Needed: the large wheel, 1,000 a year, that drives a rotary table from a small pinion at 10:1. It hangs under the table's bearing and turns at 100 rpm in grease. Datum: table axis and the wheel's upper face, in mm.

- Pinion: axis at 63.5; 14 teeth, normal module 0.8, 20°, left-hand helix 14.05°, shift +0.3; teeth from 0.5 above the datum to 10 below.
- Above: a race ring 4.5 thick, with a spigot 93.99 in diameter reaching 1.5 down.
- Twelve M3 x 16 cap screws on a 103 circle (15°, then every 30°) pass up through wheel and race ring into threads 6.2 deep. Two 3 mm spring pins stand on the same circle at 60° and 240°.
- Room: 119 in diameter, floor 10 below the datum; a fixed plinth 92 in diameter rises to 2.5 below it.
- Torque: 20 N m, with 40 N m in starts and stops.
- Run-out adds directly to lost motion and must be small.

Ten times 14 gives 140 teeth. A right-hand helix and a shift of -0.3 bring the pair to the 63.5 mm centres. The tips are 116.6 mm across, 1.2 mm clear of the room's wall.

At the peak the teeth carry 40/0.0577 = 693 N. I use 42CrMo4 tube, turned, drilled and hobbed, with only the teeth induction hardened while the body stays cold. A thin ring still moves a little in hardening. The bore is therefore ground last, with the wheel held on pins in its tooth gaps, so that it runs true to the pitch circle.

The face is 9.5 mm wide, which leaves 0.5 mm above the floor. Screw heads must not stand out into that gap, so they sit in counterbores 3.3 mm deep with 6.2 mm of steel under them. The counterbores leave 2 mm to the tooth roots and 1.5 mm to the 94 mm bore. A 0.5 mm lead-in helps the bore onto its short spigot.

The part in CadQuery (millimetres):

```python
"""Table gear. The origin is on the table axis in the wheel's lower face; the brief's datum, the upper face, is at z = 9.5."""

from math import acos, atan, cos, degrees, pi, radians, sin, tan
import cadquery as cq

LEAD = 0.5  # lead-in of bores, spigots and shaft ends
MOUTH = 0.3  # countersink of holes
CLEARANCE = {2.5: 2.9, 3: 3.4, 4: 4.5, 5: 5.5}
COUNTERBORE = {3: 6, 4: 7.5}
SPRING_PIN_D = 3
CENTRES = 63.5  # table axis to input axis
GEAR_SPIGOT_D = 94
PRESSURE_ANGLE, BACKLASH = 20, 0.015  # backlash is taken off the thickness of each tooth
TABLE_MODULE, PINION_TEETH, GEAR_TEETH, SHIFT = 0.8, 14, 140, 0.3
HELIX = degrees(acos(TABLE_MODULE * (PINION_TEETH + GEAR_TEETH) / (2 * CENTRES)))
GEAR_W = 9.5
GEAR_M = 3
GEAR_SCREWS = 12
GEAR_PCD = 103
GEAR_HEAD_H = 3.3
GEAR_PIN_ANGLE = 60


def polar(r, angle):
    return r * cos(radians(angle)), r * sin(radians(angle))


def pitch_radius(module, teeth, helix=0):
    return module * teeth / 2 / cos(radians(helix))


def involute_teeth(module, teeth, shift=0, helix=0, addendum=1, dedendum=1.25, backlash=BACKLASH):
    """Transverse section of an involute gear whose root lies outside the base circle, with a tooth on +X."""
    pitch = pitch_radius(module, teeth, helix)
    alpha = atan(tan(radians(PRESSURE_ANGLE)) / cos(radians(helix)))
    base, root, tip = pitch * cos(alpha), pitch - module * (dedendum - shift), pitch + module * (addendum + shift)
    half = (pi / 2 + 2 * shift * tan(radians(PRESSURE_ANGLE))) / teeth - backlash / 2 / pitch + tan(alpha) - alpha
    radii = [root + (tip - root) * share for share in (0, 0.15, 0.4, 0.7, 1)]
    flank = [(r, degrees(half - tan(acos(base / r)) + acos(base / r))) for r in radii]
    step, foot, crest = 360 / teeth, flank[0][1], flank[-1][1]

    outline = cq.Workplane("XY").moveTo(*polar(root, -foot))
    for k in range(teeth):
        middle = k * step
        outline = (
            outline.spline([polar(r, middle - angle) for r, angle in flank[1:]], includeCurrent=True)
            .threePointArc(polar(tip, middle), polar(tip, middle + crest))
            .spline([polar(r, middle + angle) for r, angle in flank[-2::-1]], includeCurrent=True)
            .threePointArc(polar(root, middle + step / 2), polar(root, middle + step - foot))
        )
    return outline.close()


def twist(teeth, length):
    """Degrees that a right-handed tooth of the table stage winds over a length."""
    return degrees(length * tan(radians(HELIX)) / pitch_radius(TABLE_MODULE, teeth, HELIX))


top = cq.Workplane("XY", origin=(0, 0, GEAR_W))
# Seen from below, y and the angles are reversed
bottom = cq.Workplane(cq.Plane(origin=(0, 0, 0), xDir=(1, 0, 0), normal=(0, 0, -1)))

gear = (
    involute_teeth(TABLE_MODULE, GEAR_TEETH, -SHIFT, HELIX)
    .twistExtrude(GEAR_W, twist(GEAR_TEETH, GEAR_W))
    .copyWorkplane(top)
    .pushPoints([(0, 0)])
    .cskHole(GEAR_SPIGOT_D, GEAR_SPIGOT_D + 2 * LEAD, 90)
    .copyWorkplane(bottom)
    .polarArray(GEAR_PCD / 2, 180 / GEAR_SCREWS, 360, GEAR_SCREWS)
    .cboreHole(CLEARANCE[GEAR_M], COUNTERBORE[GEAR_M], GEAR_HEAD_H)
    .copyWorkplane(bottom)
    .polarArray(GEAR_PCD / 2, -GEAR_PIN_ANGLE, 360, 2)
    .cskHole(SPRING_PIN_D, SPRING_PIN_D + 2 * MOUTH, 90)
)

result = gear
```
